When one battery tier is lowered onto another, earth must connect before the power poles, by at least 2 mm of travel, and part after them. Design the plug's earth contact.

Datum: floor of its nest in the plug, with distances toward the mating side.

- Nest: hexagonal, 10.2 mm across flats, 4.7 mm deep behind the datum, closed by a 2 mm plate with a 9.3 mm hole.
- Passage to the mating side: 6.2 mm bore.
- Mating sleeve: a sprung band, made for a 6 mm pin, grips at 12 mm. Its bore ends at 23 mm.
- Power pins: bare copper ends at 16.5 mm.
- Plug's face: 22 mm; nothing may stand out beyond it.

Behind the plate, an M5 ring lug on a 10 mm² lead is screwed on. The contact carries no current in normal use, but an estimated 2.5 kA in a fault until a fuse clears it. It mates rarely, in a sealed space. 40,000 a year.

Length decides the order of contact, so I set that first. The 6 mm shank keeps its full diameter to 19 mm, against 16.5 mm of bare copper on the power pins. Earth therefore leads by 2.5 mm. When the tiers part, power lets go after 16.5 - 12 = 4.5 mm of travel and earth after 7 mm.

A 2 mm cone follows, down to 4.4 mm, and opens the sprung band gently. The tip ends at 21 mm, 1 mm behind the plug's face and 2 mm short of the sleeve's bottom.

The pin is copper, cold-headed with its hexagon, then turned where it mates and silver-plated for low contact resistance. Its section is 28 mm², nearly three times that of the 10 mm² lead, so the pin isn't the weak point in a fault.

The 10 mm hexagon stops it turning as the lug is tightened. The 9 mm tail, tapped M5, stands 13.5 - 4.7 - 2 = 6.8 mm clear of the plate.

CAD program (FreeCAD, mm):

```python
"""Earth pin. Closes first and opens last.

z = 0 is the floor of the nest; the mating side lies toward minus z.
"""

import math

import FreeCAD as App
import Part
from FreeCAD import Vector

PIN_D = 6
PIN_L = 16.5
EARTH_LEAD = 2.5
PIN_LEAD_IN = (0.8, 2)
EARTH_PIN_L = PIN_L + EARTH_LEAD + PIN_LEAD_IN[1]
TAIL_TAP, TAIL_DRILL = 8.5, 10
HEX_AF = 10
NEST_H = 4.7
TAIL_D = 9
TAIL_H = 13.5


def hexagon(across_flats):
    radius = across_flats / 2 / math.cos(math.radians(30))
    angles = [math.radians(60 * i) for i in range(6)]
    points = [Vector(radius * math.cos(a), radius * math.sin(a), 0) for a in angles]
    return Part.Face(Part.makePolygon(points + points[:1]))


def contact_tail():
    """The hexagon that lies in the nest, and the M5 tail for the lug."""
    tail = hexagon(HEX_AF).extrude(Vector(0, 0, NEST_H))
    tail = tail.fuse(Part.makeCylinder(TAIL_D / 2, TAIL_H))
    tail = tail.cut(Part.makeCylinder(5 / 2, TAIL_TAP, Vector(0, 0, TAIL_H - TAIL_TAP)))
    return tail.cut(Part.makeCylinder(4.2 / 2, TAIL_DRILL, Vector(0, 0, TAIL_H - TAIL_DRILL)))


r, (rise, run) = PIN_D / 2, PIN_LEAD_IN
lead_in = Part.makeCone(r - rise, r, run, Vector(0, 0, -EARTH_PIN_L))
pin = Part.makeCylinder(r, EARTH_PIN_L - run, Vector(0, 0, run - EARTH_PIN_L))

result = pin.multiFuse([lead_in, contact_tail()]).removeSplitter()
Part.show(result)
```
